Each large pivot of a robot arm turns on two taper roller bearings. This piece stands between their inner rings and sets the preload.
- Inner rings: 40 mm bore; their facing ends are 60 mm apart and measure 46.7 mm outside.
- Preload: the rings are to be drawn 0.03 mm together past zero play, matched to each pair.
- Clamping force through the piece: up to 40 kN.
- Shaft: 40 mm, pushed in last, when this piece can no longer be reached. It must then lie in line.
- The hub around it has a 62 mm bore between the bearings.
- Greased and sealed; slow rocking motion.
- Five to a robot: 1,000 a year.

Length is the one size that matters here, so this is a plain turned sleeve whose ends are quickly faced. It is faced to suit its own pair of bearings, until they stand at 0.03 mm of preload. Each bearing may be 0.2 mm over its nominal width and its inner ring 0.12 mm under, so the true gap is 60 to 60.64 mm, before the hub's own tolerance. A piece turned to the nominal 60 mm could be over 0.6 mm too short, and would overload the bearings. So it is turned 61 mm long, which leaves 0.36 mm over the widest gap for the hub's tolerance and the facing. Its bore is chamfered again after facing.

The bore is 40.5 mm, which lets the shaft through freely. The outside is 46 mm, so the ends bear only on the inner rings. With the bore's chamfers the end face has π / 4 × (46² - 41.5²) = 309 mm², and 40 kN presses it with 129 MPa. C45 carries that without yielding. But the sleeve, with 374 mm² of section, shortens by 40,000 × 60 / (374 × 210,000) = 0.03 mm, as much as the whole preload. So the 0.03 mm must be set with the pair clamped as in service, not by the length of the loose piece.

A loose sleeve would drop to the bottom of the hub and block the shaft. A collar in the middle, 61 mm across and 6 wide, keeps it within half a millimetre of centre. The bore's chamfers guide the shaft in.

CAD program (CadQuery, mm):

```python
"""Pivot spacer."""

import cadquery as cq

LEAD_IN = 0.5
HUB_L = 114
FACING = 1  # stock on the length, faced to suit the bearings; the bore is then chamfered again
PIVOT = dict(name="32008", bore=40, od=68, width=19, seal=8, spacer=46)

end = (HUB_L + FACING) / 2 - PIVOT["seal"] - PIVOT["width"]
bore = PIVOT["bore"] / 2 + 0.25
outer = PIVOT["spacer"] / 2
collar = PIVOT["od"] / 2 - 3.5

spacer = (
    cq.Workplane("XY")
    .cylinder(2 * end, outer)
    .union(cq.Workplane("XY").cylinder(6, collar))
    .cut(cq.Workplane("XY").cylinder(2 * end, bore))
)
spacer = spacer.edges("%CIRCLE").edges(cq.selectors.RadiusNthSelector(-1)).chamfer(0.5)
spacer = spacer.edges("%CIRCLE").edges(cq.selectors.RadiusNthSelector(0)).chamfer(LEAD_IN)

result = spacer
```
